Compressed air at up to 8 bar lifts the piston of a valve actuator. Your part seals the piston against the cylinder.

It stays in the cylinder, on a step that is our datum. The cylinder is 58.9 mm wide above the step and 52 mm below it. At 6.7 mm above the step, the cover's rim, 50.4 mm inside and 58.5 mm outside, stops the part from moving up. The plastic piston slides through it by 14 mm every few minutes. Where the seal touches it, the piston measures 49.6 mm when down and 49.9 mm when up.

Air comes from below, through the gap round the piston; the space above is open to the atmosphere. Friction takes away from the lifting force, so keep it low when there is no pressure. The parts are greased once, at assembly. Ambient is up to 50 °C, and process steam doesn't get here. We build 6,000 valves a year, with one seal each.

Pressure comes from one side only, so a U-shaped ring with its lips toward the air suits: the air itself presses the lips on, and without air they rub lightly. NBR stands greased air service at 50 °C, and the ring is compression moulded.

Free, the inner lip measures 48.8 mm, which is 0.4 to 0.6 mm a side tighter than the piston. The outer lip is 59.8 mm for the 58.9 mm bore. Both end in flats 1.15 mm wide, where the mould parts.

The inner lip is 1 mm shorter. When the seal rests on the step, the outer lip touches and air still gets under the inner one into the groove.

The ring is 6 mm high, with 0.7 mm of play. Its solid heel is 2.4 mm thick and lies against the cover's rim, where 8 bar presses with 0.8 × 761 = 609 N.

CAD program (FreeCAD, mm):

```python
"""Lip seal. U-cup with its lips toward the pilot air, drawn free: they press on piston and cylinder."""

import math

import FreeCAD as App
import Part
from FreeCAD import Vector

UPPER_BORE = 58.9
LIP_SEAL_H = 6
LIP_SEAL_SHORT = 1
SKIRT_BORE = 50.4
PISTON_D = 50


def outline(points):
    """Half section of a round piece from corners (diameter, height) or (diameter, height, corner radius)."""
    corners = [Vector(d / 2, 0, z) for d, z, *_ in points]
    bends = []
    for i, (corner, point) in enumerate(zip(corners, points)):
        if len(point) == 2:
            bends.append([corner])
            continue
        radius = point[2]
        back = (corners[i - 1] - corner).normalize()
        ahead = (corners[(i + 1) % len(corners)] - corner).normalize()
        half_angle = back.getAngle(ahead) / 2
        setback = radius / math.tan(half_angle)
        middle = corner + (back + ahead).normalize() * (radius / math.sin(half_angle) - radius)
        bends.append([corner + back * setback, middle, corner + ahead * setback])
    edges = []
    for i, bend in enumerate(bends):
        edges.append(Part.LineSegment(bends[i - 1][-1], bend[0]).toShape())
        if len(bend) == 3:
            edges.append(Part.Arc(*bend).toShape())
    return Part.Face(Part.Wire(edges))


points = [(PISTON_D - 1.2, LIP_SEAL_SHORT), (PISTON_D + 1.1, LIP_SEAL_SHORT), (PISTON_D + 3.2, 3.6, 0.5), (UPPER_BORE - 3.4, 3.6, 0.5), (UPPER_BORE - 1.4, 0), (UPPER_BORE + 0.9, 0),
          (UPPER_BORE - 0.3, LIP_SEAL_H), (SKIRT_BORE, LIP_SEAL_H)]

piece = outline(points).revolve(Vector(0, 0, 0), Vector(0, 0, 1), 360)

result = piece
Part.show(result)
```
